A pump shaft is steadied near its lower end by a bearing that runs in the coolant itself. Your part is the turning half.

It slides on a 12 mm shaft and stands on an impeller's back plate, which is z = 0. A steel spacer, 16 mm outside and 12.1 mm inside, sits on top of it. The spacer is cut to suit your length, up to z = 14. A nut clamps the row with 3.1 kN. The fixed bush is silicon carbide with a 16.00 mm bore, and covers z = 1.9 to 8.9.

Allow 50 N of side load at 3,440 rpm; there is no thrust here. The emulsion carries fine grit and is the only lubricant. 6,000 a year.

Grit would score a steel or bronze journal, so I match the bush with silicon carbide, pressed, fired and ground.

The outside is 15.92 mm, which gives the coolant film 0.08 mm on the diameter. Over the bush's 7 mm, 50 N is about 0.45 MPa, a light load for this pair. At 12 mm long the sleeve stands past the bush by 1.9 mm below and 3.1 mm above, so the bush never runs on an edge.

The bore is 12.05 mm. It slides on freely, because a press fit would put brittle ceramic in tension. The wall is 1.9 mm, and the nut's 3.1 kN on about 70 mm² of end face is 44 MPa of pure compression, which carbide bears easily. The ends must be ground flat and square for that to hold. Outer edges have 0.3 mm chamfers against chipping and to enter the bush.

CAD program (CadQuery, mm):

```python
"""Carbide sleeve."""

import cadquery as cq

SLEEVE_D = 16
JOURNAL_L = 12
EDGE = 0.3
SHAFT_D = 12
JOURNAL = (SHAFT_D + 0.05, SLEEVE_D - 0.08, JOURNAL_L)

inside, outside, height = JOURNAL
sleeve = (
    cq.Workplane("XY")
    .circle(outside / 2)
    .extrude(height)
    .edges("%CIRCLE")
    .chamfer(EDGE)
    .faces("<Z")
    .workplane()
    .hole(inside)
)

result = sleeve
```
